This splash-proof servo's deck carries motor and potentiometer below, gears above. Datum: lower seam, middle of the 40 × 20 case, x toward the output; mm.
- Upper seam z 3; gasket cord 1 high on both seams, line 38.2 × 18.2; 1.8 screws at ±17.4, ±7.4.
- Case opening below: 16.3 round the motor, bay 17 wide, x -6 to 18.5, less its corners, where metal stands to 2.3 round the screws. Cover walls above: 1.25.
- Motor: x -10.2, face z -1.7, boss 5, M1.6 screws at y ±5.5, pinion 3.5 across to z 2.
- First gear: x -1.2, 15.6 across, underside z 0.55; pin 1.5, foot z -1.1.
- Second gear: x -10.2, hollow 7.4 across below, bearing face z 6.2; pin 1.5, foot z 3.4.
- Output bush: x 10, 9 × 2, foot z -1.7; 55 N sideways.
- Potentiometer under it: 10 × 10 × 4.5, collar 5 × 1, face z -3.7, shaft 3 up through the deck into the output gear; strap screws 13.4 apart.
- Module 0.3 teeth need true centres.
- 50,000 yearly.

True centres come first. The deck is moulded in PA6-GF30 for stiffness, but its pin and motor seats are cored small and drilled in one jig that locates in the bush seat, so moulding scatter does not reach the teeth.

The second gear's pin stands right over the motor pinion. A bridge 6.8 mm across holds it, small enough for the gear's 7.4 mm hollow. It is open toward the first gear, which slides in sideways under the pin boss.

A spigot 1.7 mm deep enters the case with 0.15 of play, and eight keys locate the cover. Grooves 0.75 deep squeeze each gasket by 25%.

The bush presses into an 8.92 mm seat. Below it the potentiometer lies between two cheeks whose ribs bite 0.08 mm. The strap's posts end 0.05 short of its back, so the strap clamps the potentiometer and not the posts.

The model, in FreeCAD:

```python
"""Gear deck."""

import FreeCAD as App
import Part
from FreeCAD import Vector
from math import atan2, cos, pi, radians, sin, sqrt, tan

CASE_L = 40
CASE_W = 20
CASE_R = 1
BOTTOM_H, MIDDLE_H, DECK_H = 6.5, 15.2, 3
Z_MIDDLE = BOTTOM_H
Z_DECK = Z_MIDDLE + MIDDLE_H
DRAFT, FINE_DRAFT = 1, 0.6
LEAD_IN, SMALL_LEAD_IN, EDGE_BREAK, ROOT_R = 0.3, 0.2, 0.1, 0.4
SCREW_X, SCREW_Y, SCREW_HOLE = 17.4, 7.4, 2  # corner screws
CORNERS = [(i * SCREW_X, j * SCREW_Y) for i in (1, -1) for j in (1, -1)]
SEAL_L, SEAL_W, SEAL_R = 38.2, 18.2, 1.4  # centre line of the seam gaskets
GROOVE_W = 0.8
GROOVE_DEPTH = 0.75
FAST_BACKLASH = 0.08
SLOW_BACKLASH = 0.04
MOTOR_PINION, WHEEL_1 = (0.3, 9, 0.35, 0.95, FAST_BACKLASH), (0.3, 51, -0.35, 0.9, FAST_BACKLASH)
PINION_3, OUTPUT_WHEEL = (0.7, 9, 0.3, 1, SLOW_BACKLASH), (0.7, 23, -0.3, 0.85, SLOW_BACKLASH)  # coarse, for the 67 N of a stall
OUTPUT_X = 10
CENTRE_X = OUTPUT_X - PINION_3[0] * (PINION_3[1] + OUTPUT_WHEEL[1]) / 2
MOTOR_X = CENTRE_X - MOTOR_PINION[0] * (MOTOR_PINION[1] + WHEEL_1[1]) / 2
WHEEL_1_FACE = 1
END_PLAY = 0.05
GEAR_GAP = 0.25
Z_GEAR_1 = 22.25
Z_GEAR_2 = Z_GEAR_1 + WHEEL_1_FACE + GEAR_GAP
BELL_DEPTH = 4.4
CENTRE_PIN_L = 14.5
SECOND_PIN_L = 10
Z_PIN_TOP = 35.1
PIN_SEAT = 1.5
PIN_LEAD_IN, PIN_END_PLAY, DRILL_POINT = 0.1, 0.1, 118
BUSH_D = 9
BUSH_PRESS = 0.08
Z_LOWER_BUSH = 20
BUSH_SEAT = BUSH_D - BUSH_PRESS
RIB_BITE = 0.08
COVER_WALL = 1.25
DECK_STEP, DECK_RIM, DECK_POST_R = 1.3, 1.65, 2
DECK_FLOOR, WELL_PLAY, WELL_R, WELL_END = 0.3, 0.25, 7.4, 15.6  # the well for the first wheel, the motor's screws and the lower bush
SPIGOT_H, SPIGOT_PLAY = 1.7, 0.15
KEY_H, KEY_T, KEY_PLAY = 0.7, 1, 0.1
SIDE_KEYS, SIDE_KEY_L, END_KEY_Y, END_KEY_L = (-6, 4), 2.4, 4.4, 1.4
BRIDGE_D, BRIDGE_EDGE, BRIDGE_UNDER, BRIDGE_H, BRIDGE_BOSS_D = 6.8, 0.9, 2.3, 4.4, 3.2
GEAR_1_SLIDE, THRUST_PAD_D, POINT_BOSS = 0.75, 4, (1.8, 0.6)  # the boss backs the drill's point under the centre pin
PEDESTAL_L, PEDESTAL_R, Z_POT = 10.8, 1.5, 18
CHEEK_L, CHEEK_T, CHEEK_H, CHEEK_PLAY, CHEEK_RIB_D, CHEEK_RIB_PITCH = 7.6, 1, 2.5, 0.3, 0.9, 6
POT_SCREW_PITCH, POT_POST_D, POT_PILOT, POT_PILOT_DEPTH = 13.4, 3.2, 1.35, 5.2
POT_PINCH, POT_SHAFT_HOLE = 0.05, 3.3  # the posts end short, so that the strap clamps the potentiometer
POT_SCREWS = [(OUTPUT_X + side * POT_SCREW_PITCH / 2, 0) for side in (-1, 1)]
MIDDLE_WALL = 1.5
CRADLE_D = 16.3
BAY_X, BAY_R, CRADLE_TIP_R, PORT_R = -6, 0.8, 0.4, 2.3  # start and corners of the board bay, tips of the cradle, metal round the screws
MOTOR_BOSS_D = 5
MOTOR_SEAT_CORE, MOTOR_SEAT_L = 4.8, 1.6  # cored small, and drilled to the boss in the jig of the pin seats
MOTOR_SCREW_Y = 5.5
MOTOR_SCREW_HOLE = 1.8
MOTOR_HEAD_SEAT, MOTOR_HEAD_SINK = 3.5, 0.2
POT_W, POT_H, POT_COLLAR_D, POT_COLLAR_H, POT_PLAY = 10, 4.5, 5, 1, 0.1
FLIP = App.Rotation(Vector(1, 0, 0), 180)


def placed(shape, x, y, z, rotation=App.Rotation()):
    return shape.transformed(App.Placement(Vector(x, y, z), rotation).toMatrix())


def outline(corners, z=0):
    """The edges of a closed level outline through square (x, y, radius) corners."""
    count = len(corners)
    bends = []
    for k, (x, y, r) in enumerate(corners):
        corner = Vector(x, y, z)
        x1, y1, _ = corners[k - 1]
        x2, y2, _ = corners[(k + 1) % count]
        back = (Vector(x1, y1, z) - corner).normalize()
        ahead = (Vector(x2, y2, z) - corner).normalize()
        middle = corner + (back + ahead) * (r * (1 - sqrt(0.5)))
        bends.append((corner + back * r, middle, corner + ahead * r))
    edges = []
    for k, (start, middle, end) in enumerate(bends):
        if corners[k][2] > 0:
            edges.append(Part.Arc(start, middle, end).toShape())
        edges.append(Part.LineSegment(end, bends[(k + 1) % count][0]).toShape())
    return edges


def rounded_block(length, width, r, height, x=0, z=0):
    """A block with rounded corners, centred on (x, 0), from z up or down."""
    signs = ((1, 1), (-1, 1), (-1, -1), (1, -1))
    wire = Part.Wire(outline([(x + i * length / 2, j * width / 2, r) for i, j in signs], z))
    return Part.Face(wire).extrude(Vector(0, 0, height))


def slot(x1, x2, r, z):
    """A level slot outline between two centres on the x axis."""
    return Part.Wire([
        Part.LineSegment(Vector(x1, -r, z), Vector(x2, -r, z)).toShape(),
        Part.Arc(Vector(x2, -r, z), Vector(x2 + r, 0, z), Vector(x2, r, z)).toShape(),
        Part.LineSegment(Vector(x2, r, z), Vector(x1, r, z)).toShape(),
        Part.Arc(Vector(x1, r, z), Vector(x1 - r, 0, z), Vector(x1, -r, z)).toShape(),
    ])


def revolved(*corners):
    """A round body about z from the (radius, z) corners of its section."""
    points = [Vector(r, 0, z) for r, z in corners]
    section = Part.Face(Part.makePolygon(points + points[:1]))
    return section.revolve(Vector(0, 0, 0), Vector(0, 0, 1), 360)


def drafted(mouth, floor, end_r):
    """A body between two level outlines, the edges of its floor rounded."""
    body = Part.makeLoft([mouth, floor], True, True)
    z = floor.BoundBox.Center.z
    return body.makeFillet(end_r, [e for e in body.Edges if abs(e.CenterOfMass.z - z) < 0.01])


def bore(d, depth, lead_in=LEAD_IN, taper=0):
    """A hole from z = 0 downward with a chamfered mouth."""
    r = d / 2
    return revolved((0, 0), (0, -depth), (r - depth * tan(radians(taper)), -depth), (r, -lead_in), (r + lead_in, 0))


def peg(d, height, lead_in=LEAD_IN, taper=0):
    """A stud from z = 0 upward with a chamfered tip."""
    r, foot = d / 2, d / 2 + height * tan(radians(taper))
    return revolved((0, 0), (foot, 0), (r, height - lead_in), (r - lead_in, height), (0, height))


def pin_seat(depth, point):
    """A drilled seat for a gear pin from z = 0 downward, with the drill's point under that depth."""
    r = PIN_SEAT / 2
    return revolved((0, 0), (0, -depth - r * tan(radians(90 - point / 2))), (r, -depth), (r, -PIN_LEAD_IN), (r + PIN_LEAD_IN, 0))


def room(wall, post_r, z, inset=0):
    """The inside of a case piece at height z, between its walls and corner posts, less an inset all round."""
    x, y = CASE_L / 2 - wall - inset, CASE_W / 2 - wall - inset
    p = post_r + inset
    px, py = SCREW_X - p, SCREW_Y - p
    r = 1.5 * ROOT_R - inset
    return Part.Wire(outline([
        (x, -py, r), (x, py, r), (px, py, p), (px, y, r),
        (-px, y, r), (-px, py, p), (-x, py, r), (-x, -py, r),
        (-px, -py, p), (-px, -y, r), (px, -y, r), (px, -py, p),
    ], z))


def gasket_groove(z, depth):
    outer = rounded_block(SEAL_L + GROOVE_W, SEAL_W + GROOVE_W, SEAL_R + GROOVE_W / 2, depth, z=z)
    return outer.cut(rounded_block(SEAL_L - GROOVE_W, SEAL_W - GROOVE_W, SEAL_R - GROOVE_W / 2, depth, z=z))


def case_bore(play):
    """The opening through the middle case, a motor cradle and a board bay, less a play all round."""
    start, end = BAY_X + play, CASE_L / 2 - MIDDLE_WALL - play
    side = CASE_W / 2 - MIDDLE_WALL - play
    port_r, bay_r, tip_r = PORT_R + play, BAY_R - play, CRADLE_TIP_R + play
    px, py = SCREW_X - port_r, SCREW_Y - port_r
    cradle_r = CRADLE_D / 2 - play
    # centre of the round tip between the cradle and the bay
    tip_x = start - tip_r
    tip_y = sqrt((cradle_r + tip_r) ** 2 - (tip_x - MOTOR_X) ** 2)
    angle = atan2(tip_y, tip_x - MOTOR_X)
    bay = outline([
        (start, -tip_y, 0), (start, -side, bay_r), (px, -side, bay_r), (px, -py, port_r), (end, -py, bay_r),
        (end, py, bay_r), (px, py, port_r), (px, side, bay_r), (start, side, bay_r), (start, tip_y, 0),
    ])[:-1]  # open toward the cradle
    middle_x = tip_x + tip_r * cos((angle - pi) / 2)
    middle_y = tip_y + tip_r * sin((angle - pi) / 2)
    touch_x, touch_y = MOTOR_X + cradle_r * cos(angle), cradle_r * sin(angle)
    cradle = [
        Part.Arc(Vector(start, tip_y, 0), Vector(middle_x, middle_y, 0), Vector(touch_x, touch_y, 0)).toShape(),
        Part.Arc(Vector(touch_x, touch_y, 0), Vector(MOTOR_X - cradle_r, 0, 0), Vector(touch_x, -touch_y, 0)).toShape(),
        Part.Arc(Vector(touch_x, -touch_y, 0), Vector(middle_x, -middle_y, 0), Vector(start, -tip_y, 0)).toShape(),
    ]
    return Part.Face(Part.Wire(bay + cradle))


def tip_radius(gear):
    module, teeth, shift, addendum, _ = gear
    return module * (teeth / 2 + shift + addendum)


def deck_seats():
    """The gear deck's pin seats as (x, height of the mouth, depth)."""
    mouths = ((CENTRE_X, Z_GEAR_1 - END_PLAY, CENTRE_PIN_L), (MOTOR_X, Z_GEAR_2 + BELL_DEPTH - END_PLAY, SECOND_PIN_L))
    return [(x, z - Z_DECK, z - Z_PIN_TOP + length + PIN_END_PLAY) for x, z, length in mouths]


def motor_core():
    """The cored hole in the deck for the motor's boss, which goes on as the room under the bridge."""
    return placed(bore(MOTOR_SEAT_CORE, SPIGOT_H + BRIDGE_UNDER, SMALL_LEAD_IN, FINE_DRAFT), MOTOR_X, 0, -SPIGOT_H, FLIP)


def through_hole(d, x, y):
    return Part.makeCylinder(d / 2, 40, Vector(x, y, -20))


thrust_h, bridge_top = (mouth for _, mouth, _ in deck_seats())
pot_face, well_r = Z_POT - Z_DECK, tip_radius(WHEEL_1) + WELL_PLAY
post_end, cheek_y = pot_face - POT_H + POT_PINCH, (POT_W + CHEEK_PLAY + CHEEK_T) / 2
key_x, key_y = (size / 2 - COVER_WALL - KEY_PLAY - KEY_T / 2 for size in (CASE_L, CASE_W))

# tray, with a gasket groove in each face and a spigot for the middle case
deck = rounded_block(CASE_L, CASE_W, CASE_R, DECK_H)
lean = (DECK_H - DECK_STEP) * tan(radians(DRAFT))
deck = deck.cut(drafted(room(DECK_RIM, DECK_POST_R, DECK_H), room(DECK_RIM, DECK_POST_R, DECK_STEP, lean), ROOT_R))
deck = deck.cut(gasket_groove(0, GROOVE_DEPTH))
deck = deck.cut(gasket_groove(DECK_H, -GROOVE_DEPTH))
spigot = case_bore(SPIGOT_PLAY).extrude(Vector(0, 0, -SPIGOT_H))
spigot = spigot.makeChamfer(LEAD_IN, [e for e in spigot.Edges if e.CenterOfMass.z < -SPIGOT_H + 0.01])
deck = deck.fuse(spigot).removeSplitter()

# well, sunk through the cove of the rim into the tray's floor
z_well = DECK_STEP + ROOT_R
lean = (z_well - DECK_FLOOR) * tan(radians(DRAFT))
for x1, x2, r in ((CENTRE_X, CENTRE_X + GEAR_1_SLIDE, well_r), (MOTOR_X, WELL_END - WELL_R, WELL_R)):
    deck = deck.cut(drafted(slot(x1, x2, r, z_well), slot(x1, x2, r - lean, DECK_FLOOR), ROOT_R))
deck = deck.removeSplitter()

# keys that locate the top cover
key_top = DECK_H + KEY_H
places = [(x, side * key_y, SIDE_KEY_L, KEY_T) for x in SIDE_KEYS for side in (1, -1)]
places += [(i * key_x, j * END_KEY_Y, KEY_T, END_KEY_L) for i in (1, -1) for j in (1, -1)]
keys = []
for x, y, length, width in places:
    key = Part.makeBox(length, width, key_top - DECK_STEP, Vector(x - length / 2, y - width / 2, DECK_STEP))
    keys.append(key.makeChamfer(SMALL_LEAD_IN, [e for e in key.Edges if e.CenterOfMass.z > key_top - 0.01]))
deck = deck.fuse(keys).removeSplitter()

# bridge over the motor pinion, open toward the first gear
bridge = Part.makeCylinder(BRIDGE_D / 2, BRIDGE_H - DECK_FLOOR, Vector(MOTOR_X, 0, DECK_FLOOR))
bridge = bridge.cut(Part.makeBox(BRIDGE_D, BRIDGE_D, BRIDGE_H - DECK_FLOOR, Vector(MOTOR_X + BRIDGE_EDGE, -BRIDGE_D / 2, DECK_FLOOR)))
deck = deck.fuse(bridge).removeSplitter()
deck = deck.fuse(placed(peg(BRIDGE_BOSS_D, bridge_top - BRIDGE_UNDER, EDGE_BREAK, FINE_DRAFT), MOTOR_X, 0, BRIDGE_UNDER))
deck = deck.removeSplitter().cut(motor_core())
deck = deck.cut(placed(bore(MOTOR_BOSS_D, MOTOR_SEAT_L, SMALL_LEAD_IN), MOTOR_X, 0, -SPIGOT_H, FLIP)).removeSplitter()

# pin seats
thrust_pad = Part.makeCylinder(THRUST_PAD_D / 2, thrust_h - DECK_FLOOR, Vector(CENTRE_X, 0, DECK_FLOOR))
point_boss = placed(peg(*POINT_BOSS, SMALL_LEAD_IN), CENTRE_X, 0, -SPIGOT_H, FLIP)
deck = deck.fuse([thrust_pad, point_boss]).removeSplitter()
for x, mouth, depth in deck_seats():
    deck = deck.cut(placed(pin_seat(depth, DRILL_POINT), x, 0, mouth))

# potentiometer seat: a pedestal, two cheeks with crush ribs, and a post for each end of the strap
pedestal = rounded_block(PEDESTAL_L, 2 * cheek_y + CHEEK_T, PEDESTAL_R, pot_face + SPIGOT_H, OUTPUT_X, -SPIGOT_H)
deck = deck.fuse(pedestal).removeSplitter()
cheeks = []
for side in (1, -1):
    inner, outer, tip = cheek_y - CHEEK_T / 2, cheek_y + CHEEK_T / 2, pot_face - CHEEK_H
    section = [(inner, pot_face), (outer, pot_face), (outer, tip), (inner + LEAD_IN, tip), (inner, tip + LEAD_IN)]
    points = [Vector(OUTPUT_X - CHEEK_L / 2, side * y, z) for y, z in section]
    cheeks.append(Part.Face(Part.makePolygon(points + points[:1])).extrude(Vector(CHEEK_L, 0, 0)))
deck = deck.fuse(cheeks).removeSplitter()
rib_y = (POT_W - RIB_BITE + CHEEK_RIB_D) / 2
rib = peg(CHEEK_RIB_D, CHEEK_H - LEAD_IN - EDGE_BREAK)
ribs = [placed(rib, OUTPUT_X + i * CHEEK_RIB_PITCH / 2, j * rib_y, pot_face, FLIP) for i in (1, -1) for j in (1, -1)]
deck = deck.fuse(ribs).removeSplitter()
post = peg(POT_POST_D, -post_end, EDGE_BREAK, FINE_DRAFT)
deck = deck.fuse([placed(post, x, y, 0, FLIP) for x, y in POT_SCREWS]).removeSplitter()
pilot = bore(POT_PILOT, POT_PILOT_DEPTH, SMALL_LEAD_IN, FINE_DRAFT)
deck = deck.cut([placed(pilot, x, y, post_end, FLIP) for x, y in POT_SCREWS])

# lower bush seat, whose floor takes the output gear's thrust, over the potentiometer's collar
deck = deck.cut(placed(bore(BUSH_SEAT, Z_DECK + DECK_FLOOR - Z_LOWER_BUSH, SMALL_LEAD_IN), OUTPUT_X, 0, DECK_FLOOR))
deck = deck.cut(placed(bore(POT_COLLAR_D + POT_PLAY, POT_COLLAR_H + POT_PLAY), OUTPUT_X, 0, pot_face, FLIP))
deck = deck.cut(through_hole(POT_SHAFT_HOLE, OUTPUT_X, 0))

# screw holes
for side in (1, -1):
    y = side * MOTOR_SCREW_Y
    deck = deck.cut(Part.makeCylinder(MOTOR_HEAD_SEAT / 2, 2 * MOTOR_HEAD_SINK, Vector(MOTOR_X, y, DECK_FLOOR - MOTOR_HEAD_SINK)))
    deck = deck.cut(through_hole(MOTOR_SCREW_HOLE, MOTOR_X, y))
deck = deck.cut([through_hole(SCREW_HOLE, x, y) for x, y in CORNERS])

result = deck.removeSplitter()
Part.show(result)
```
